Three of these reach through a part's bore, hook behind its web and pull it against a plate. Radii are from the bore's axis, heights forward of the plate's face.

- Web: 25 mm thick, bore 50 mm
- Each swings in a slot 12.4 mm wide, on an 8 mm pin at radius 19, height −12; the three are 120 degrees apart
- A central wedge pushes it outward at a radius of about 10 mm, level with the plate's face, on a flat that slopes 5 degrees
- Drawn back, the wedge's shoulder catches it from the front near radius 7, height −14, and must swing it in by 10 degrees; behind that shoulder the wedge's neck is 12 mm thick
- Swung in, it must pass the bore without touching the other two
- Pull on the web: 8 kN
- Wear at wedge and web, coolant mist
- 180 a year

The load is high for the room, so the jaw is 42CrMo4, hardened and tempered, milled with outline and pivot in one set-up. From toe to hook it is also induction-hardened, because both ends rub.

It is 12 mm thick, with 0.4 mm of play in the slot. The hook reaches to radius 30 and overlaps the bore's edge by 5 mm. At its narrowest the shank lies between radius 12 and 23. The pull acts about 10 mm outside its middle: 80 N m on an 11 × 12 mm section gives 330 MPa, and the pull itself adds 61.

Swung in by 10 degrees, the hook's corners come to about radius 24 and pass the bore, whose radius is 25 mm. The inner edge then stays just under 4 mm from the axis, where three 12 mm jaws would meet at 3.5.

The toe is rounded to 20 mm, so it bears on the sloping flat at every angle. A heel at radius 7 gives the wedge's shoulder its hold, so no return spring is needed.

CAD program (CadQuery, mm):

```python
"""Grip jaw. A hook that pulls the web onto the face plate with 8 kN as it swings out"""

import cadquery as cq

RUNNING = 0.05  # added to the pin's diameter, so that the jaw turns freely on it
WEB_T = 25
JAW_T = 12
JAW_PIN = (8, 30)
JAW_PIVOT, JAW_HUB, JAW_BELLY, JAW_BACK, JAW_REACH, JAW_HOOK = (19, -12), 7.5, 12, 23, 30, (4, 11)  # out from the axis, and forward of the plate's face; but the hub is measured from the pin's middle, and the hook's two heights from the web's front
JAW_TOE, JAW_CROWN, JAW_HEEL, JAW_FILLET = ((9.2, 2.5), (10.2, -1.5)), 20, (7, -14), 2


def jaw_outline():
    """Each corner and its radius, as the jaw clamps: x is out from the bore's axis, y forward of the plate."""
    (x, y), (toe, instep), (lip, brow) = JAW_PIVOT, JAW_TOE, JAW_HOOK
    rear, waist = y - JAW_HUB, y + JAW_PIN[0] / 2
    return [(JAW_HEEL, 0.5), ((JAW_HEEL[0] + 1, rear), 0.5), ((x + JAW_HUB, rear), 6), ((x + JAW_HUB, waist), JAW_FILLET), ((JAW_BACK, waist + x + JAW_HUB - JAW_BACK), JAW_FILLET),
            ((JAW_BACK, WEB_T), JAW_FILLET), ((JAW_REACH, WEB_T), 0.5), ((JAW_REACH, WEB_T + lip), JAW_FILLET), ((x, WEB_T + brow), JAW_FILLET), ((JAW_BELLY, WEB_T + brow), JAW_FILLET),
            (toe, JAW_CROWN), (instep, 0.5), ((JAW_BELLY, sum(instep) - JAW_BELLY), JAW_FILLET), ((JAW_BELLY, JAW_HEEL[1] - 1), JAW_FILLET)]


outline = jaw_outline()
jaw = (
    cq.Workplane("XY")
    .workplane(offset=-JAW_T / 2)
    .polyline([corner for corner, _ in outline])
    .close()
    .extrude(JAW_T)
)
for corner, radius in outline:
    jaw = jaw.edges("|Z").edges(cq.selectors.NearestToPointSelector((*corner, 0))).fillet(radius)

result = (
    jaw.faces(">Z")
    .workplane(origin=(0, 0, 0))
    .pushPoints([JAW_PIVOT])
    .hole(JAW_PIN[0] + RUNNING)
)
```
